We need the plate that a 9 kg test rover hangs from, six a year; measure from its centre, x rearward, y to the right. Seated 8 mm below its top face are four wheel legs (60 mm wide, M4 at x ±138 and ±182, y ±108 and ±121), two 6 mm side walls (M3 at y ±87, x −200, −85, 7, 130, 196), two tray stacks (M3 at y ±78.5, x −173, −108, −43, 39, 104, 169) and a 40 x 24 heat block at (59, 42). Wing hinges grip its edges at y ±170 and bolt down at x ±86.75 and ±133.25, y ±142 and ±156. Six 40 mm fans sit at (−131, −50), (−118, 38), (−20, 52), (127, −4) and (203, ±63), and fingers must reach sockets around (60, −15). Aerials, switch and sensors follow a hole list. One leg can put 10 N m into its seat.

The seats must lie in one plane, because they align the wheels, so I mill the deck, 560 x 340 x 8 mm, from 10 mm 6061 plate, and cut these seats from below. Between them only a 2.5 mm skin remains, which brings 5.1 kg of plate down to about 1.5 kg.

Ribs 6 mm wide run above the side walls, and across between them at both ends and in the middle. The full 8 mm also stays as pads over the legs and tray screws, and as a pedestal over the heat block. A sunk M4 head is 2.5 mm deep and would take up the whole bare skin, so the leg pads are needed for the screws as well as for the 10 N m.

The skin gives the fans' M3 screws five turns of thread. Hinge bolts get holes of 4.25 mm, +0.08/0, for clinch nuts: a shank may measure 4.22 mm, which is 0.02 mm too much for a 4.2 mm hole. The hand opening is 54 x 70 mm, with a ledge 1 mm deep for a flush hatch. White paint finishes it, with the seats masked, and also the underside around the two earth screws, whose nuts must touch bare metal.

The part in build123d (millimetres):

```python
"""Deck."""

from math import radians, sin, tan
from build123d import *

CLEAR = {2: 2.2, 2.5: 2.7, 3: 3.4, 4: 4.5}
SINK = {3: 6.72, 4: 8.96}  # ISO 10642 heads
COAX_HOLE = 6.5
CLINCH_HOLE = 4.25  # +0.08/0, for an M3 clinch nut's shank of up to 4.22
WHEELBASE, TRACK = 320, 336
WHEEL_W = 30
GROUSERS = 27
CORNERS = [(end, side, 30 + k * 360 / GROUSERS) for end, side, k in ((-1, -1, 4), (1, -1, -2), (-1, 1, 5), (1, 1, 6))]
SPLIT_Y = (TRACK - WHEEL_W) / 2
DECK_L = 560
DECK_W = 340
DECK_R = 8
SKIN = 2.5
DECK_T, RIB_R, RIB_ENDS, END_RIB, CROSS_RIB = 8, 6.5, (-236, 232), 6, (4, 10)  # milled ribs
SEAMS, SEAM_DEPTH = (-224, -208, -160, -122, -88, 0, 48, 136, 185, 235), 0.2
FAN_PITCH = 32
FAN_HOLE = 36
DECK_FANS = [(-131, -50), (-118, 38), (-20, 52), (127, -4), (203, -63), (203, 63)]
FAN_LEAD_HOLES, LEAD_HOLE_D = [(-96, -50), (-86, 38), (-52, 52), (127, -34), (152, -58), (152, 58)], 4.5
RODS = [(96, 0), (217, 0)]
WHIP = (-24, 0)
WHIP_PITCH = 12.2
RANGING = (-103, 0)
SENSOR_PLATE = (178, 10)
SENSOR_SCREW = (9.5, 16.5)
IMU = (-261, 40)
IMU_SCREW = (11, 10)
IMU_LEAD_HOLE = (-214, 40)
POST = (-240, -138)
SWITCH = (22, -138)
SWITCH_NECK = 8
HATCH = (51, -31)
HATCH_SIZE = (66, 82)
HATCH_T = 1
HATCH_LEDGE = 6
DECK_SLOTS, DECK_SLOT = [(x, y) for x in (-255, 255) for y in (-105, 105)], (8, 5)
EARTH_SCREWS = [(199, -116), (224, -100)]  # a wrist strap clips to these on the bench
SPREADER, SPREADER_SCREW = (40, 24, 6), 15  # heat path from the computer
LEG_TOP_W = 60
LEG_OUT = -26
LEG_SCREWS = [(x, z) for x in (-22, 22) for z in (-45, -32)]
BODY_W = 180
WALL_T = 6
WALL_Y = (BODY_W - WALL_T) / 2
WALL_SCREWS = (-200, -85, 7, 130, 196)
FRONT_X, STACK_X = -108, 104
TRAY_W = 148
EAR_Y = 78.5
MAIN_EARS = (-65, 0, 65)
COMPUTER = (-45, 42), (75, 36), (30, 14)
PEDESTAL = (STACK_X + COMPUTER[0][0], COMPUTER[0][1])
HINGE_X = 110
HINGE_Y = 183
LEAF_W = 10
LEAF_GAP = 25
LEAF_SCREWS = (-41, -27)
THRUST_T = 1
END_PLAY = 0.5
HINGE_W = 3 * LEAF_W + LEAF_GAP + THRUST_T + END_PLAY
LEAF_X, SPRING_X = (HINGE_W - LEAF_W) / 2, LEAF_W + (LEAF_GAP - HINGE_W) / 2
ARM_X = SPRING_X + (LEAF_GAP + LEAF_W) / 2
LATCH_THREADS = (-35, -42)
LATCH_LEAD_Y = 128
DOWN = (Align.CENTER, Align.CENTER, Align.MAX)


def four(dx, dy, about=(0, 0)):
    return [(about[0] + i * dx, about[1] + j * dy) for i in (-1, 1) for j in (-1, 1)]


def ears(xs, centre=0):
    return [(centre + x, s * EAR_Y) for x in xs for s in (-1, 1)]


def rounded(corners):
    """A closed outline through corners (x, y, radius)."""
    points, arcs = [Vector(x, y) for x, y, _ in corners], []
    for before, at, after, (_, _, r) in zip(points[-1:] + points, points, points[1:] + points[:1], corners):
        u, v = (before - at).normalized(), (after - at).normalized()
        half = radians(u.get_angle(v)) / 2
        arcs.append((at + u * (r / tan(half)), at + (u + v).normalized() * (r / sin(half) - r), at + v * (r / tan(half))) if r else (at,))
    edges = []
    for arc, following in zip(arcs, arcs[1:] + arcs[:1]):
        if len(arc) > 1:
            edges.append(Edge.make_three_point_arc(*arc))
        if (following[0] - arc[-1]).length > 1e-6:
            edges.append(Edge.make_line(arc[-1], following[0]))
    face = Face(Wire(edges))
    return Sketch([face if face.normal_at().Z > 0 else -face])


def lying(points, z, way=1):
    """Places on the level z, for holes that go in from above (1) or from below (-1)."""
    return [Location((x, y, z), (0 if way > 0 else 180, 0, 0)) for x, y in points]


def bore(places, d, depth):
    with Locations(*places):
        Cylinder(d / 2, depth, align=DOWN, mode=Mode.SUBTRACT)


DECK_M4 = [(end * WHEELBASE / 2 + x, side * (SPLIT_Y + z)) for end, side, _ in CORNERS for x, z in LEG_SCREWS]
DECK_WALL_SCREWS = [(x, s * WALL_Y) for s in (-1, 1) for x in WALL_SCREWS]
SPREADER_SCREWS = [(PEDESTAL[0] + s * SPREADER_SCREW, PEDESTAL[1]) for s in (-1, 1)]
DECK_M3 = SPREADER_SCREWS + ears(MAIN_EARS, STACK_X) + ears(MAIN_EARS, FRONT_X) + DECK_WALL_SCREWS
FAN_SCREWS = [p for at in DECK_FANS for p in four(FAN_PITCH / 2, FAN_PITCH / 2, at)]
HINGES = [(end * HINGE_X, side) for side in (-1, 1) for end in (-1, 1)]
LEAF_BOLTS = [(x + s * LEAF_X, side * (HINGE_Y + y)) for x, side in HINGES for s in (-1, 1) for y in LEAF_SCREWS]
LATCH_X = -HINGE_X + ARM_X
LATCH_SCREWS = [(LATCH_X, side * (HINGE_Y + y)) for side in (-1, 1) for y in LATCH_THREADS]
LATCH_LEAD_HOLES = [(LATCH_X, side * LATCH_LEAD_Y) for side in (-1, 1)]
IMU_SCREWS = [(IMU[0] + s * IMU_SCREW[0], IMU[1] + s * IMU_SCREW[1]) for s in (-1, 1)]
COAX_HOLES = [*RODS, RANGING]
WHIP_SCREWS = [(WHIP[0] + s * WHIP_PITCH / 2, WHIP[1]) for s in (-1, 1)]
SENSOR_SCREWS = four(*SENSOR_SCREW, SENSOR_PLATE)


def plate_outline(length, width, radius, at=(0, 0)):
    with BuildSketch() as outline:
        with Locations(at):
            RectangleRounded(length, width, radius)
    return outline.sketch


def deck_frame():
    """The outside of the ribs, with a pad for each wheel bracket."""
    edge, pad = BODY_W / 2, SPLIT_Y + LEG_OUT + 2
    half = [(RIB_ENDS[0], edge, 2)]
    for x in (-WHEELBASE / 2, WHEELBASE / 2):
        a, b = x - LEG_TOP_W / 2 - 2, x + LEG_TOP_W / 2 + 2
        half += [(a, edge, RIB_R), (a, pad, 4), (b, pad, 4), (b, edge, RIB_R)]
    half.append((RIB_ENDS[1], edge, 2))
    return rounded(half + [(x, -y, r) for x, y, r in half[::-1]])


def deck_bays():
    """The two pockets between the ribs, with a pad for each tray ear and a pedestal over the computer."""
    edge, tip = BODY_W / 2 - WALL_T, TRAY_W / 2 - 1
    with BuildSketch() as bays:
        for start, end, centre in ((RIB_ENDS[0] + END_RIB, CROSS_RIB[0], FRONT_X), (CROSS_RIB[1], RIB_ENDS[1] - END_RIB, STACK_X)):
            half = [(start, edge, RIB_R)]
            for x in MAIN_EARS:
                half += [(centre + x - 5, edge, RIB_R), (centre + x - 5, tip, 4), (centre + x + 5, tip, 4), (centre + x + 5, edge, RIB_R)]
            half.append((end, edge, RIB_R))
            add(rounded(half + [(x, -y, r) for x, y, r in half[::-1]]))
        add(plate_outline(*SPREADER[:2], 3, PEDESTAL), mode=Mode.SUBTRACT)
    return bays.sketch


def hatch_outline(more=0):
    return plate_outline(HATCH_SIZE[0] + 2 * more, HATCH_SIZE[1] + 2 * more, 5.5, HATCH)


def deck_slots():
    with BuildSketch() as slots:
        with Locations(*DECK_SLOTS):
            SlotOverall(*DECK_SLOT)
    return slots.sketch


DECK_HOLES = {CLEAR[2.5]: [*IMU_SCREWS, *LATCH_SCREWS], CLEAR[3]: [*EARTH_SCREWS, POST], CLINCH_HOLE: LEAF_BOLTS, LEAD_HOLE_D: [*FAN_LEAD_HOLES, *LATCH_LEAD_HOLES, IMU_LEAD_HOLE, WHIP],
              COAX_HOLE: COAX_HOLES, SWITCH_NECK + 0.2: [SWITCH], FAN_HOLE: DECK_FANS}
DECK_THREADS = {2.5: WHIP_SCREWS, 3: [*FAN_SCREWS, *SENSOR_SCREWS]}  # the fans' screws stay as studs when a fan is lifted off

with BuildPart() as deck:
    extrude(plate_outline(DECK_L, DECK_W, DECK_R), -SKIN)
    extrude(deck_frame(), -DECK_T)
    extrude(Plane.XY.offset(-SKIN) * deck_bays(), -DECK_T, mode=Mode.SUBTRACT)
    extrude(hatch_outline(0.2), -HATCH_T, mode=Mode.SUBTRACT)
    extrude(hatch_outline(-HATCH_LEDGE), -SKIN, mode=Mode.SUBTRACT)
    extrude(deck_slots(), -SKIN, mode=Mode.SUBTRACT)
    for d, points in DECK_HOLES.items():
        bore(lying(points, 0), d, SKIN)
    for d, points in DECK_THREADS.items():
        bore(lying(points, 0), d, SKIN)
    for d, points in ((3, DECK_M3), (4, DECK_M4)):
        with Locations(*points):
            CounterSinkHole(CLEAR[d] / 2, SINK[d] / 2, DECK_T, 90)
    with BuildSketch(Plane.XZ):
        with Locations(*[(x, 0) for x in SEAMS]):
            RegularPolygon(SEAM_DEPTH, 4)
    extrude(amount=DECK_W / 2, both=True, mode=Mode.SUBTRACT)

result = deck.part
```
